A cabinet drive has five keys and a display at the top of its front panel. Design a lid that keeps sleeves off the keys, lets the display be read when shut, opens 90° upward and stays where it is put.

Datum: the panel's lower left front corner; y up, depths behind the front.

- The panel is 58 mm wide and 162 mm high. Above y 126 its face lies 3.7 mm back, and the keys stand 0.5 mm out of that face.
- From y 153 up, each side has a notch 2 mm wide and 15 mm deep.
- In each notch a ramped pin points outward at y 157.5, 10.5 mm deep. It is 2.8 mm across and 0.8 mm long, on a 4.6 mm shoulder whose face lies 1.03 mm in from the panel's side.
- A slot, 7 × 2.8 mm, is centred at x 23.7, y 129.2.

It is worked by finger, indoors, at up to 50 °C. 10,000 a year.

The lid must be clear and springy, so it is smoked polycarbonate, injection moulded. It is a tray with a 1.5 mm face that fills the recess flush with the front and clears the keys by 1.7 mm.

Two ears, 1.2 mm thick, reach back to the pins. They are placed so that each shoulder pushes its ear out by 0.2 mm. Over the 6.8 mm to the pin this would give about 4 N if only the ear bent. The 58 mm wide face bows too, by some 0.13 mm per newton at the pin against the ear's 0.05 mm, which leaves about 1.1 N, and some 1.4 N mm of friction from both. The lid's weight makes 0.7 N mm at most, so it stays put, but with only twice the friction it needs. Polycarbonate slackens under a lasting load, so try the first lids again after some weeks at 50 °C.

Snapping on spreads each ear by 1 mm, a strain near 4 % if the face is held flat. That is close to the material's limit, so the lid shouldn't be taken off often.

A tongue, 5.8 × 1.4 mm, enters the slot along its upper edge and holds the lid shut; its tip is chamfered to find the way in. A lip 10 mm wide and 2.8 mm proud gives the finger a hold.

The model, in CadQuery:

```python
"""Flip cover. Drawn shut. Its ears ride up the ramps of the panel's pins and pinch their shoulders, so that it stays where it is put."""

import math

import cadquery as cq

WIDTH = 58
DRAFT = 0.6
STEP_Y, STEP = 126, 3.7  # the keypad lies this far behind the front
NOTCH_Y = 153
NOTCH_DEEP = 15
PIVOT_Y = 157.5
PIVOT_DEEP = 10.5
PIVOT_D = 3
EAR_X = 0.1
EAR_T = 1.2
LID_T = 1.5
LID_TOP = 161
EAR_R = 3.6
GRIP_X = 10.5
LATCH_AT, LATCH_SLOT, TONGUE_T, TONGUE_L, TONGUE_LEAD = (23.7, 129.2), (7, 2.8), 1.4, 3.2, (0.7, 1.2)
PLATE_H = 165


def prism(x0, x1, y0, y1, z0, z1, draft=0):
    """Extrudes a rectangle from z0 to z1, narrowing by the draft."""
    return (
        cq.Workplane("XY", origin=((x0 + x1) / 2, (y0 + y1) / 2, z0))
        .rect(x1 - x0, y1 - y0)
        .extrude(z1 - z0, taper=draft)
    )


LID_LOW = STEP_Y + 0.3

tongue_w = LATCH_SLOT[0] - 1.2
tongue_y = LATCH_AT[1] + LATCH_SLOT[1] / 2  # upper side, at the lid
tongue_x0 = LATCH_AT[0] - tongue_w / 2
tip_z = -STEP - TONGUE_L
slope = math.tan(math.radians(1))
tip_y = tongue_y - (-LID_T - tip_z) * slope
lead_y = tip_y - TONGUE_LEAD[0]
lead_run = TONGUE_LEAD[0] + TONGUE_LEAD[1] * slope
# leads it under the slot's upper edge
lead = (
    cq.Workplane("YZ", origin=(tongue_x0 - 1, 0, 0))
    .polyline([
        (lead_y, tip_z),
        (lead_y + 2 * lead_run, tip_z),
        (lead_y + 2 * lead_run, tip_z + 2 * TONGUE_LEAD[1]),
    ])
    .close()
    .extrude(tongue_w + 2)
)
tongue = prism(tongue_x0, tongue_x0 + tongue_w, tongue_y - TONGUE_T, tongue_y, -LID_T, tip_z, 1).cut(lead)

cover = prism(0, WIDTH, LID_LOW, LID_TOP, -STEP, 0, 1).cut(
    prism(LID_T, WIDTH - LID_T, LID_LOW + LID_T - 0.3, PLATE_H, -STEP, -LID_T, 1)
)
for x in (EAR_X, WIDTH - EAR_X - EAR_T):
    plane = cq.Workplane("YZ", origin=(x, 0, 0))
    ear = (
        plane.polyline([
            (PIVOT_Y - EAR_R, -PIVOT_DEEP),
            (PIVOT_Y + EAR_R - 0.4, -PIVOT_DEEP),
            (LID_TOP - 0.1, -STEP),
            (PIVOT_Y - EAR_R - 0.4, -STEP),
        ])
        .close()
        .extrude(EAR_T)
        .union(plane.moveTo(PIVOT_Y - 0.2, -PIVOT_DEEP).circle(EAR_R - 0.2).extrude(EAR_T))
        .cut(plane.moveTo(PIVOT_Y, -PIVOT_DEEP).circle(PIVOT_D / 2).extrude(EAR_T))
    )
    cover = cover.union(ear)
cover = cover.cut(
    prism(EAR_X + EAR_T, WIDTH - EAR_X - EAR_T, NOTCH_Y - 1, PLATE_H, -STEP, -NOTCH_DEEP, -DRAFT)
)
cover = cover.union(tongue)

# finger grip
grip = (
    cq.Workplane("XZ", origin=(0, LID_LOW + 0.1, 0))
    .moveTo(GRIP_X - 5, 0)
    .threePointArc((GRIP_X, 2.8), (GRIP_X + 5, 0))
    .close()
    .extrude(-1.2)
)

result = cover.union(grip)
```
